Fifty drones a year need a shelf in the rear of the body for the satellite receiver and the radio. Positions in mm: x aft from the nose, y from the centre plane, z up from the ground.

- Underside at z 94, between a frame whose rear face is at x 633 and one whose front face is at x 818. Both frames are 3 thick, with a slot at y 0, 16.3 wide and 3.3 high.
- Receiver: Ø50 x 15 high, 33 g, centred at x 672, y 26.
- Radio: 56 long, 34 wide, 13 high, 30 g, centred at x 668, y -30.
- Both are taped down. A tube passes above, its underside at z 114.
- Body inside: y ±67 at x 633, ±58 at x 700, ±26 at x 818.
- Landing: 5 g. It should weigh little, being far aft.

The load is tiny: 63 g at 5 g is 3 N. Weight and fit decide this part. Laser-cut 3 mm plywood fits the slots, and one 16 mm tab at each end goes through its frame and is bonded.

The shelf is 104 wide as far as x 700, which puts the receiver's outer edge at y 51 fully on wood. Behind the equipment it narrows to 28 at the rear frame, following the body. With its top at z 97, the receiver reaches z 112 and clears the tube by 2 mm.

An 84 x 24 slot in the empty rear part saves about 4 g and still leaves at least 10 mm of wood on each side, enough to keep the two frames tied together.

CAD program (build123d, mm):

```python
"""Radio shelf."""

from build123d import *

PLY = 3
FAIRING_END = 700
REAR_FRAME_X = 630
TAIL_FRAME_X = 818
SHELF_Z = 94
TAB = 16
CUT = Mode.SUBTRACT


def both_sides(*corners):
    """A symmetric outline from the corners of its right side, nose to tail."""
    return [*((x, -y) for x, y in corners), *corners[::-1]]


front = REAR_FRAME_X + PLY
with BuildPart() as shelf:
    with BuildSketch(Plane.XY.offset(SHELF_Z)):
        Polygon(*both_sides((front, 52), (FAIRING_END, 52), (TAIL_FRAME_X, 14)), align=None)
        with Locations((front, 0), (TAIL_FRAME_X, 0)):
            Rectangle(2 * PLY, TAB)
        with Locations(((FAIRING_END + TAIL_FRAME_X) / 2, 0)):
            SlotOverall(84, 24, mode=CUT)
    extrude(amount=PLY)

result = shelf.part
```
